- What it does: roofs over the flight controller of a small quadcopter and ties together the tops of four posts.
- Posts: 5 mm across, tapped M3, at (±24.5, ±51.5) mm from the deck's centre.
- Underneath: the controller case, 44 × 70 mm, centred, its top 9.5 mm below the deck.
- Beside it: a 4 mm mast rod at x = 48; stay within 40 mm of the centre line on that side.
- Load: none in flight but its own weight; about 2.8 times that in a hard landing, and knocks from hands.
- Every gram counts against flight time.
- Surroundings: outdoors, dry, 0 to 35 °C.
- Quantity: 1,000 a year.

With almost no load, this piece only has to be flat, light and stiff enough to hold four posts in step. A rectangle of 1.5 mm carbon-epoxy laminate does that, and a router cuts it without a mould or die to pay for.

The posts fix the size. At 58 × 111 mm there is 2.9 mm of sheet outside each 3.2 mm hole at the sides and 2.4 mm at the ends, and the plate overlaps the controller case by 7 mm at each side and 20.5 at each end. The corners have a 3 mm radius, so they don't catch a hand. M3 screws go down into the posts, and four of them free the deck.

Four slots of 19 × 2.5 mm and six of 13 × 2.5 are cut through it. The finished deck weighs about 14 g: 9.0 cm³ at 1.55 g/cm³.

CAD program (CadQuery, mm):

```python
"""Deck."""

import cadquery as cq

HOLE_M3 = 3.2
PLATE_T = 1.5
DECK_W, DECK_L = 58, 111
STANDOFF_X, DECK_POST_Y = 24.5, 51.5


def corners(x, y):
    return [(-x, -y), (x, -y), (x, y), (-x, y)]


DECK_POSTS = corners(STANDOFF_X, DECK_POST_Y)

deck = (
    cq.Workplane("XY")
    .box(DECK_W, DECK_L, PLATE_T, centered=(True, True, False))
    .edges("|Z")
    .fillet(3)
    .faces(">Z")
    .workplane(origin=(0, 0, 0))
    .pushPoints(DECK_POSTS)
    .hole(HOLE_M3)
    .faces(">Z")
    .workplane(origin=(0, -22.5, 0))
    .rarray(26, 19, 2, 2)
    .slot2D(19, 2.5)
    .cutThruAll()
    .faces(">Z")
    .workplane(origin=(0, 22.5, 0))
    .rarray(17, 12, 3, 2)
    .slot2D(13, 2.5)
    .cutThruAll()
)

result = deck
```
